Each of our air slides has two adjustable end stops, and I want one sleeve to serve both; that's 6,000 a year. It screws into M8x1 threads and carries a soft buffer on its front end. The buffer's head is 6.1 mm across, and its 2.7 mm tail, 5 mm long, plugs into the sleeve. A blow is 500 N at most.

At the rear position the thread is 13.8 mm long, and the sleeve starts level with its front end. It must go 5.5 mm further in and still fill the thread. At the front position the thread is 7 mm long and the sleeve must go in by 10 mm. There, anything more than 25 mm behind the buffer's seat would stand out of the unit.

A setter turns it from behind with a hex key. A clamp presses on the thread's crests at any setting. Fitters must be able to get a worn buffer out with simple tools.

The rear position needs 13.8 + 5.5 = 19.3 mm and the front one 7 + 10 = 17 mm, with 25 mm as the limit. At 20.8 mm one sleeve serves both.

It is turned from 303 stainless, which machines well and doesn't rust where it is handled. The M8x1 thread runs the whole length, so the clamp finds crests at every setting. Chamfers of 0.7 mm start the thread from either end.

A 2.5 mm bore goes right through. At the front it grips the 2.7 mm tail with 0.2 mm of squeeze, helped by a small lead-in. At the rear it is the pilot for a broached 2.5 mm hexagon, 3 mm deep. A pin pushed through from the socket drives the worn buffer out.

Strength isn't the limit: 500 N over about 31 mm² at the thread's root is 16 MPa.

The part in build123d (millimetres):

```python
"""Stop sleeve. Threaded M8x1 all along; the socket is at z = 0, the buffer at the far end. A pin through the bore drives a worn buffer out."""

import math
from build123d import *

LEAD = 0.3
POINT = 0.5 / math.tan(math.radians(70))  # length of a drill's point, by diameter
FINE_TIP = 0.7  # chamfer at the end of a fine thread
STOP_D, STOP_L, STOP_AF, STOP_SOCKET = 8, 20.8, 2.5, 3
UP = (Align.CENTER, Align.CENTER, Align.MIN)


def turned(*outline):
    """Half section (radius, height) of a round piece."""
    with BuildSketch(Plane.XZ) as half:
        Polygon(*outline, align=None)
    return half.sketch


def hole(*steps, mouth=0, drilled=False):
    """Cutter for a stepped hole (diameter, depth) that goes down from z = 0, with a chamfer at its mouth; a drilled one ends in the drill's point."""
    outline, top = [(0, 0), (steps[0][0] / 2 + mouth, 0)], mouth
    for d, depth in steps:
        outline += [(d / 2, -top), (d / 2, -depth)]
        top = depth
    with BuildPart() as cutter:
        revolve(turned(*dict.fromkeys(outline), (0, -top - drilled * POINT * steps[-1][0])), Axis.Z)
    return cutter.part


with BuildPart() as sleeve:
    Cylinder(STOP_D / 2, STOP_L, align=UP)
    chamfer(sleeve.edges().filter_by(GeomType.CIRCLE), FINE_TIP)
    with Locations((0, 0, STOP_L)):
        add(hole((STOP_AF, STOP_L), mouth=LEAD), mode=Mode.SUBTRACT)
    with BuildSketch():
        RegularPolygon(STOP_AF / 2, 6, major_radius=False)
    extrude(amount=STOP_SOCKET, mode=Mode.SUBTRACT)

result = sleeve.part
```
